Cover for the front half of a robot vehicle's chassis; removable whole, handled by its edges, 60 a year. Heights are from the floor, other positions from the vehicle's centre.

- Bracket faces at ±246.75 mm take M4 screws 20 and 85 ahead, 57 high.
- A rim slides over it: inner faces ±248.5 at the sides and 348.5 ahead, corners R48.5. Shared M4 screws: 85 ahead, 244 high. M3 screws from the rim into this part: ±118 at 200 high, ±73 at 117 high.
- M18 sensors: front ±146, 140 high; sides 185 ahead, 188 high.
- Stop-button cup, M48 with a flat 23 from its axis: 82 left as seen by someone who faces the front, 80 high.
- Light strips, 26 high from 154, are glued outside round both corners, ending at ±189 on the front and 289 ahead on the sides.
- Bumper leads: 6 mm grommets, sides, 128 ahead, 39 high.
- Lid underside at 255; ground clearance at least 25.

Between bracket and rim there is 1.75 mm. A 1.5 mm DC01 sheet fits and leaves 0.25 mm for paint and sliding. One laser-cut strip, rolled at two corners to R48.25 outside, makes the whole U, so there is no seam at the front.

It stands from 30 to 254 mm above the floor and ends 0.5 mm short of the vehicle's middle, which leaves room for the rear half.

M4 screws pass through 5.5 mm holes, so the cover can be set true before tightening. The M3 screws need threads that this sheet can't hold, so those four holes are 4.2 mm, for press nuts. The stop cup's hole is 48.5 mm with a flat, which keeps the cup from turning. The light windows are 18 mm high, leaving the strips a 4 mm gluing lap above and below.

The outline's edges get a 0.3 mm chamfer before painting, since hands carry the part by them.

The part in CadQuery (millimetres):

```python
"""Front skirt."""

import math

import cadquery as cq

WIDTH, LENGTH, CORNER_R = 500, 700, 50
SKIN = 1.5  # sheet of all covers
EDGE_BREAK = 0.3  # chamfer on the cut edges that a hand meets, made before the coat
SKIRT_INSET = SKIN + 0.25  # the rim slides over the skirt with room for the paint
SKIRT_SEAM = 1  # the halves of skirt and rim meet at the sides
TONGUE_SCREWS = [(side * x, z) for x, z in ((118, 200), (73, 117)) for side in (-1, 1)]
LID_LUG_Y = 85
LID_LUG_SCREW = 11
BUMPER_Z = 39
BUMPER_LEAD_Y = 128  # each length has a lead through its flank
LENS_Z = 154
LENS_H = 26
LENS_TAIL = 11
LENS_LAP = 4
SONAR_X = 146
SONAR_Z = 140
SONAR_THREAD = 18
SIDE_SONAR_Y, SIDE_SONAR_Z = 185, 188  # two on each flank, above the wheels; their beams meet and span its whole length
LOW_STOP = (-82, 80)
SURROUND_THREAD = 48
SURROUND_BODY = 46
RIVET_NUT_HT = 1  # head thickness
PRESS_HOLE = {2.5: 4.2, 3: 4.2, 4: 5.4, 5: 6.4}  # in sheet
RUBBER_GROMMET_HOLE = 6  # hole in the panel
CLEARANCE = 30
FRAME_Z = 254  # top of the rails
FRAME_SEAT = FRAME_Z + RIVET_NUT_HT  # what is screwed to a tube stands on the heads of its rivet nuts
SKIRT_SCREW_Y, SKIRT_SCREW_Z = (20, 85), 57  # in the flanks, above the bumper
CLEAR = {2.5: 2.9, 3: 3.4, 4: 4.5, 5: 5.5, 6: 6.6, 8: 9}
PANEL_PLAY = 0.5
LOOSE_M4 = CLEAR[5]  # where a cover is set true before it is tightened
BOTH = (-1, 1)

SKIRT_IN = SKIRT_INSET + SKIN
SKIRT_SCREWS = [(-y, SKIRT_SCREW_Z) for y in SKIRT_SCREW_Y]
RIM_SCREW = (-LID_LUG_Y, FRAME_SEAT - LID_LUG_SCREW)


def plan(inset):
    """The body's outline moved in by inset, as a block of the skirt's height."""
    return (
        cq.Workplane("XY", origin=(0, 0, CLEARANCE))
        .box(WIDTH - 2 * inset, LENGTH - 2 * inset, FRAME_Z - CLEARANCE, centered=(True, True, False))
        .edges("|Z")
        .fillet(CORNER_R - inset)
    )


def flank_holes(d, points):
    """Cutters through both flanks, at these (y, z)."""
    return cq.Workplane("YZ").pushPoints(points).circle(d / 2).extrude(WIDTH / 2, both=True)


def front_holes(d, points):
    """Cutters through the front face, at these (x, z)."""
    return cq.Workplane("XZ").pushPoints(points).circle(d / 2).extrude(LENGTH / 2)


def surround_hole(x, z):
    """Its flat keeps the cup of a stop button from turning."""
    r = (SURROUND_THREAD + PANEL_PLAY) / 2
    flat = (SURROUND_BODY + PANEL_PLAY) / 2
    h = math.sqrt(r**2 - flat**2)
    return (
        cq.Workplane("XZ", origin=(x, 0, z))
        .moveTo(flat, -h)
        .lineTo(flat, h)
        .threePointArc((-r, 0), (flat, -h))
        .close()
        .extrude(LENGTH / 2)
    )


# the front half of a band round the chassis
rear = cq.Workplane("XY", origin=(0, -SKIRT_SEAM / 2, 0)).box(WIDTH, LENGTH, FRAME_Z, centered=(True, False, False))
half = plan(SKIRT_INSET).cut(plan(SKIRT_IN)).cut(rear)

# it is carried by its edges when it is off
half = (
    half.faces("<Z or >Z or >Y")
    .edges()
    .filter(lambda edge: edge.Length() > 2 * SKIN)
    .chamfer(EDGE_BREAK)
)

# windows of the corner lights
window = 2 * (CORNER_R + LENS_TAIL - LENS_LAP)
half = half.cut(
    cq.Workplane("XY", origin=(0, 0, LENS_Z + LENS_H / 2))
    .pushPoints([(side * WIDTH / 2, -LENGTH / 2) for side in BOTH])
    .box(window, window, LENS_H - 2 * LENS_LAP)
)

half = (
    half.cut(flank_holes(LOOSE_M4, [RIM_SCREW, *SKIRT_SCREWS]))
    .cut(flank_holes(SONAR_THREAD + PANEL_PLAY, [(-SIDE_SONAR_Y, SIDE_SONAR_Z)]))
    .cut(flank_holes(RUBBER_GROMMET_HOLE, [(-BUMPER_LEAD_Y, BUMPER_Z)]))
    .cut(front_holes(SONAR_THREAD + PANEL_PLAY, [(side * SONAR_X, SONAR_Z) for side in BOTH]))
    .cut(surround_hole(*LOW_STOP))
    .cut(front_holes(PRESS_HOLE[3], TONGUE_SCREWS))
)

result = half
```
